Carries two belt pulleys in front of a robot's drive motor, so that the motor's own shaft gives torque only. All positions are measured forward from the motor's face.

- Motor shaft: 10 mm diameter, ending at 21 mm, with a 3 mm wide key from 5 to 19 mm.
- Two bearings, 17 x 26 x 5 mm, sit in a fixed flange and start at 3.5 and 17.5 mm. Their inner rings are 19.9 mm across at the shoulder.
- The pulleys have 12 mm bores with 4 mm keyways, and together fill 25 to 54.5 mm. They must be clamped endways. The outer one has a 19 mm counterbore from 54.5 mm on.
- The belt runs at 32.5 or 49 mm and pulls with 180 N. Peak torque is 4 N m, in both directions.
- The motor must slide out of it for service.
- One a year.

Bearings and pulleys share one axis and go on from both ends, so this is a stepped shaft, turned from C45 and blackened.

The motor's end is hollow: a 10.04 mm bore, 20 mm deep, slides over the motor's shaft. Its 3 mm keyway is broached into a 13.2 mm groove at the bottom, where the tool runs out. The wall over that groove is still 1.9 mm.

Outside, two 17 mm seats are 0.006 mm oversize for a light press. A 19.5 mm collar between them spaces the bearings and stays under their 19.9 mm shoulders.

At 25 mm the shaft steps down to 12 mm, and the pulleys stop there. One keyway for a 4 x 25 mm key drives both. The shaft ends at 54 mm, 0.5 mm inside the pulleys, so that a washer and an M4 screw in its end clamp them.

The keyway's inner end is the weakest place outside the bearings: 180 N × 22 mm / 119 mm³ = 33 MPa in bending.

The part in FreeCAD (millimetres):

```python
"""Pulley shaft. Slides on the motor's shaft and key, and is measured from the motor's face. The belt's 180 N load its outer and inner bearing with 340 and 160 N at 32.5 mm, and with 550 and 370 N at 49 mm."""

import FreeCAD as App
import Part
from FreeCAD import Vector

PITCH = {2.5: 0.45, 3: 0.5, 4: 0.7, 5: 0.8, 6: 1, 8: 1.25, 10: 1.5}
LEAD_IN = 0.4
K5 = 0.006
MOUNT_X = 15
MOTOR_SHAFT = (10, 21)
MOTOR_KEY = (3, 14, 1.8, 1.4)
FLANGE_T = 5
FLANGE_SUNK = 4.5
FLANGE_BEARINGS = (3.5, 17.5)
SHAFT_COLLAR = 19.5
MOTOR_X = MOUNT_X + FLANGE_T - FLANGE_SUNK
BELT_X = -17
PULLEY_W = 15
PULLEY_L = 21
PULLEY_BORE = 12
SPARE_X = -33.5
PULLEY_KEY = (4, 25, 2.5, 1.8)  # one key under both pulleys of a shaft
PULLEY_RECESS = (19, 8)
END_TAP = (11, 13.5)
B6803 = (17, 26, 5, 19.9)


def half_section(points):
    """The (r, z) points as a face to revolve about Z."""
    corners = [Vector(r, 0, z) for r, z in points]
    return Part.Face(Part.makePolygon(corners + corners[:1]))


def rod(d, z0, z1):
    return Part.makeCylinder(d / 2, z1 - z0, Vector(0, 0, z0))


def slab(x, y, z):
    """A block between the limits x, y and z."""
    return Part.makeBox(x[1] - x[0], y[1] - y[0], z[1] - z[0], Vector(x[0], y[0], z[0]))


def holes(shape, d, depth, *places, lead=0.0):
    """Holes that enter at each place and run along its -z, with a 90 degree lead-in or countersink."""
    for place in places:
        shape = shape.cut(rod(d, -depth, 0).transformed(place.toMatrix()))
        if lead:
            cone = Part.makeCone(d / 2, d / 2 + lead, lead, Vector(0, 0, -lead))
            shape = shape.cut(cone.transformed(place.toMatrix()))
    return shape


def tapped(shape, size, depths, *places):
    """Blind threads: (thread, drilled) deep."""
    shape = holes(shape, size, depths[0], *places)
    return holes(shape, tap_drill(size), depths[1], *places)


def keyway(key, d, z):
    """In the -x side of a shaft of diameter d, centred on z."""
    width, length, sunk_by, _ = key
    x, r = sunk_by - d / 2, width / 2
    z0, z1 = z - length / 2 + r, z + length / 2 - r
    slot = Part.Wire([
        Part.LineSegment(Vector(x, r, z0), Vector(x, r, z1)).toShape(),
        Part.Arc(Vector(x, r, z1), Vector(x, 0, z1 + r), Vector(x, -r, z1)).toShape(),
        Part.LineSegment(Vector(x, -r, z1), Vector(x, -r, z0)).toShape(),
        Part.Arc(Vector(x, -r, z0), Vector(x, 0, z0 - r), Vector(x, r, z0)).toShape(),
    ])
    return Part.Face(slot).extrude(Vector(-width, 0, 0))


def hub_keyway(key, d, z0, z1):
    """In the -x side of a bore of diameter d."""
    return slab((-d / 2 - key[3], 0), (-key[0] / 2 - 0.01, key[0] / 2 + 0.01), (z0, z1))


def tap_drill(size):
    return round(size - PITCH[size] + 0.001, 2 if size < 3 else 1)


def steps(*lengths, lead=LEAD_IN):
    """The outside of a stepped shaft from (d, from z, to z), with both ends chamfered."""
    points = [(d / 2, z) for d, z0, z1 in lengths for z in (z0, z1)]
    (r0, z0), (r1, z1) = points[0], points[-1]
    return [(r0 - lead, z0), (r0, z0 + lead), *points[1:-1], (r1, z1 - lead), (r1 - lead, z1)]


def solid_of(outside):
    section = half_section([(0, outside[0][1]), *outside, (0, outside[-1][1])])
    return section.revolve(Vector(0, 0, 0), Vector(0, 0, 1), 360)


PULLEY_SHOULDER, PULLEY_END = MOTOR_X - BELT_X - PULLEY_W / 2, MOTOR_X - SPARE_X + PULLEY_L - PULLEY_W / 2 - PULLEY_RECESS[1]  # the pulleys are clamped between these
PULLEY_STEPS = [(B6803[0] + K5, FLANGE_BEARINGS[0] - 0.5, FLANGE_BEARINGS[0] + B6803[2]), (SHAFT_COLLAR, FLANGE_BEARINGS[0] + B6803[2], FLANGE_BEARINGS[1]),
                (B6803[0] + K5, FLANGE_BEARINGS[1], PULLEY_SHOULDER), (PULLEY_BORE, PULLEY_SHOULDER, PULLEY_END - 0.5)]
PULLEY_KEY_Z = (PULLEY_STEPS[-1][1] + PULLEY_STEPS[-1][2]) / 2
MOTOR_BORE = (MOTOR_SHAFT[0] + 0.04, 20)  # E8 on the motor's shaft, and its depth
BROACH_ROOM = (13.2, 19.5, 22.5)  # the groove in which the keyway ends: diameter, from, to

mouth, end = PULLEY_STEPS[0][1], PULLEY_STEPS[-1][2]
shaft = solid_of(steps(*PULLEY_STEPS))
shaft = holes(shaft, *MOTOR_BORE, App.Placement(Vector(0, 0, mouth), App.Rotation(Vector(1, 0, 0), 180)), lead=LEAD_IN)
shaft = shaft.cut(rod(*BROACH_ROOM))
shaft = shaft.cut(hub_keyway(MOTOR_KEY, MOTOR_SHAFT[0], mouth, BROACH_ROOM[1]))
shaft = shaft.cut(keyway(PULLEY_KEY, PULLEY_BORE, PULLEY_KEY_Z))
shaft = tapped(shaft, 4, END_TAP, App.Placement(Vector(0, 0, end), App.Rotation()))

result = shaft
Part.show(result)
```
